Design the shaft of a double-vane hydraulic actuator in a robot's wrist. The housing turns on it by 50° either way, while both its ends are held in a yoke. Positions are along the axis from the middle.

- Two opposite vanes, 15.94 mm thick and 119.8 long with 3.8 mm corners and 0.5 mm chamfers round the root, reach from 10 to 47.8 mm radius.
- Needle bearings without inner rings, for a 60 mm shaft, are centred at ±92. Rotary seals run at ±60.
- Yoke plates 26 mm thick start at ±111. Their split holes are 48 mm squares with 6.5 mm corners and 1 mm chamfers, turned 45° to the vanes, and are pinched by a screw.
- Beyond one plate, a ball bearing of 25 mm bore sits from 139 to 146, and an angle sensor's rotor of 12 mm bore from 147 to 163.
- Torque is up to 3.9 kNm, at 230 bar. Thrust is taken elsewhere.
- Ten a year.

The needles and seals run straight on this shaft, so its surface must be hard while the core stays tough. I choose 16MnCr5, turned, milled, case-hardened and ground to 59.98 mm.

Each vane sits in a pocket 20 mm deep, slightly more than the 18 mm that it stands out, and a 20 mm web stays between the pockets. Their floors have 0.5 mm fillets.

The yoke holds both ends, so each passes about 1.95 kNm. I mill a 47.94 mm square there. It slides into the plates with 0.06 mm of play until they are pinched, and sees 1.95 × 10⁶ / (0.208 × 48³) = 85 MPa. The slotted middle is weaker. Taken as two separate bars of 20 × 47 mm, it sees about 200 MPa, which the steel's core can bear.

The squares stop 1 mm short of the plates' outer faces. One end continues as a 24.98 mm neck for the ball bearing, then an 11.96 mm stub for the sensor.

The part in build123d (millimetres):

```python
"""Yaw rotor."""

import math
from types import SimpleNamespace as Sizes
from build123d import *

LEAD_IN = 0.5
RUN = 0.06
SLIP = 0.04
SHAFT_PLAY = 0.02
YAW_UNIT = Sizes(name="Yaw", vanes=2, shaft=60, bore=96, outside=132, chamber=120, pilot=18, flange=32, circle=116, screw=8, tap=25, screws=8, phase=22.5,
                 vane=16, seat=20, corner=3.5, dowel=10, dowel_r=39.5, dowel_l=24, bearing=(68, 20), foot=72, cap_dowels=(0, 135, 225),
                 gallery=4.5, thrust=85, recess=4, washer=5, shim=65, collar=(5, 16, 44))
SEAT_FILLET = 0.5
SQUARE, SQUARE_R, CAP_GAP = 0.8, 6.5, 1  # a rotor's driving square, as a share of its diameter
STUB = 12
RESOLVER_H = 16
STAY_BEARING = (25, 37, 7)
STAY_RESOLVER_Z = STAY_BEARING[2] + 1  # the stator stands clear of the bearing's inner ring
LARGE_CYLINDER = Sizes(name="Large", bore=80, tube=95, thread=95, nose=92, rod=36, stud=24, stud_l=32, pin=40, bush=44, eye_r=33, eye_w=40, cap_eye_w=80,
                       cap_eye_r=31, neck=38, floor=62, block=108, lug=56, piston=40, stroke=252, stop=0, spare=12, piston_seal=(4.2, 5.5), relief_r=0.8)
ELBOW_CYLINDER = Sizes(**{**vars(LARGE_CYLINDER), "stroke": 183, "stop": 35, "spare": 61})  # stop: the length of a tube on the rod, which ends the stroke
LARGE = Sizes(shoulder=(465, -220), lug=(-158, -116), upper=1010, fore=650, wrist=195, gap=65, frame=22, fork=45, pin=50, bush=55, collar=65, keeper=62,
              shoulder_pin=(508, 74), elbow_pin=(482, -42), fore_eye=(122, -20), boss=60, nose=56, cylinder=LARGE_CYLINDER, elbow_cylinder=ELBOW_CYLINDER,
              spacers=[(170, 88, 14), (410, 201, 9.5), (630, 238, 9.5), (700, 52, 0)], bridge=(832, 196, -34.5),
              cover_screws=[(172, 36), (175, -18), (516, 187), (568, -2), (725, 210), (875, 106), (843, 34)],
              yoke=(85, 105), cheek=(62, 20), yoke_arm=(56, 26), rebate=4, mount=(47, 68, 92), stay=(76, 87, 113, 47, 38), stay_screw=(19, 90, 18.5),
              flange=Sizes(d=150, circle=122, screw=12, screws=12, flats=134, corner=32),
              pose=dict(base=0, shoulder=49, elbow=83, pitch=9, yaw=8), shoulder_range=(-49, 44), elbow_range=(-65, 34))
WAYS = {"+x": (1, 0, 0), "-x": (-1, 0, 0), "+y": (0, 1, 0), "-y": (0, -1, 0), "+z": (0, 0, 1), "-z": (0, 0, -1)}
CUT = Mode.SUBTRACT


def polar(r, angle):
    return r * math.cos(math.radians(angle)), r * math.sin(math.radians(angle))


def outline(*corners):
    """A face through corners (u, v), rounded corners (u, v, radius) and hubs, anticlockwise."""
    rows = [(*c, 0, 0)[:4] for c in corners]
    headings = [math.atan2(b[1] - a[1], b[0] - a[0]) - math.asin((b[3] - a[3]) / math.dist(a[:2], b[:2])) for a, b in zip(rows, rows[1:] + rows[:1])]
    turns = []
    for k, (u, v, radius, about) in enumerate(rows):
        come, go = (Vector(math.cos(h), math.sin(h)) for h in (headings[k - 1], headings[k]))
        back = radius * abs(math.tan((headings[k] - headings[k - 1]) / 2)) if radius else 0
        turns.append((Vector(u, v) - come * back + Vector(come.Y, -come.X) * about, Vector(u, v) + go * back + Vector(go.Y, -go.X) * about, come))
    with BuildSketch() as face:
        with BuildLine():
            for (start, end, come), (onward, _, _) in zip(turns, turns[1:] + turns[:1]):
                if (end - start).length > 1e-6:
                    TangentArc(start, end, tangent=come)
                if (onward - end).length > 1e-6:
                    Line(end, onward)
        make_face()
    return face.sketch


def oblong(u0, v0, u1, v1, r=0):
    return outline((u0, v0, r), (u1, v0, r), (u1, v1, r), (u0, v1, r))


def centred(width, height, r=0):
    return oblong(-width / 2, -height / 2, width / 2, height / 2, r)


def disc(d, u=0, v=0):
    with BuildSketch() as face:
        with Locations((u, v)):
            Circle(d / 2)
    return face.sketch


def prism(sketch, axis, start, end, mode=Mode.ADD):
    """Extrudes a sketch along an axis; its u and v are the other two axes in the order x, y, z."""
    plane = {"x": Plane.YZ.offset(start), "y": Plane.XZ.offset(-start), "z": Plane.XY.offset(start)}[axis]
    faces = [face for each in (sketch if isinstance(sketch, list) else [sketch]) for face in (plane * each).faces()]
    extrude(faces, end - start, dir=WAYS["+" + axis], mode=mode)


def half_section(*profile):
    """The face through (r, z), (r, z, chamfer) and filleted corners that a round piece is revolved from."""
    points = []
    for k, row in enumerate(profile):
        here, beside = Vector(row[:2]), (profile[k - 1], profile[(k + 1) % len(profile)])
        points += [tuple(here + (Vector(p[:2]) - here).normalized() * row[2])[:2] for p in beside] if len(row) == 3 else [(*row[:2], *row[3:])]
    return Plane.XZ * outline(*points)


def turned(*profile, mode=Mode.ADD):
    revolve(half_section(*profile).faces(), Axis.Z, mode=mode)


def rim(part, axis, end=-1):
    """The outer edges of a part's last (or first) face along an axis."""
    return [edge for face in part.faces().filter_by(axis).group_by(axis)[end] for edge in face.outer_wire().edges()]


def housing_end(unit):
    return unit.chamber / 2 + unit.pilot


def unit_end(unit):
    return housing_end(unit) + unit.flange


def vane_angles(unit):
    return (90, 270) if unit.vanes == 2 else (180,)


def vane_seats(unit):
    with BuildPart() as seat:
        prism(centred(unit.chamber, unit.vane, unit.corner), "z", 0, unit.seat)
        fillet(rim(seat, Axis.Z, 0), SEAT_FILLET)
    for angle in vane_angles(unit):
        floor = Plane((*polar(unit.shaft / 2 - unit.seat, angle), 0), x_dir=(0, 0, 1), z_dir=(*polar(1, angle), 0))
        with Locations(floor):
            add(seat.part, mode=CUT)


def stub(start, end):
    """The end of a profile that carries a resolver's rotor."""
    return [((STUB - SLIP) / 2, start), ((STUB - SLIP) / 2, end, LEAD_IN), (0, end)]


def driving_square(unit, play=0):
    side = SQUARE * unit.shaft - play
    return Rot(0, 0, 45) * centred(side, side, SQUARE_R + 10 * play)


def milled_down(sketch, shoulder, end):
    """Leaves this section of a shaft's end, with a fillet at the shoulder."""
    with BuildPart() as chips:
        prism(disc(2 * sketch.bounding_box().diagonal) - sketch, "z", shoulder, end)
        fillet(chips.faces().sort_by(Axis.Z)[0 if shoulder < end else -1].inner_wires()[0].edges(), SEAT_FILLET)
    add(chips.part, mode=CUT)


unit = YAW_UNIT
plate = LARGE.yoke_arm[1]
stay_z = LARGE.mount[2] + LARGE.stay[3]

r, shoulder = (unit.shaft - SHAFT_PLAY) / 2, unit_end(unit) + CAP_GAP
end, neck, resolver_z = shoulder + plate - 1, (STAY_BEARING[0] - SHAFT_PLAY) / 2, stay_z + STAY_RESOLVER_Z
with BuildPart() as rotor:
    turned((0, -end), (r, -end, 1), (r, end, 1), (neck, end), (neck, resolver_z, LEAD_IN), *stub(resolver_z, resolver_z + RESOLVER_H))
    for side in (-1, 1):
        milled_down(driving_square(unit, RUN), side * shoulder, side * end)
    vane_seats(unit)

result = rotor.part
```
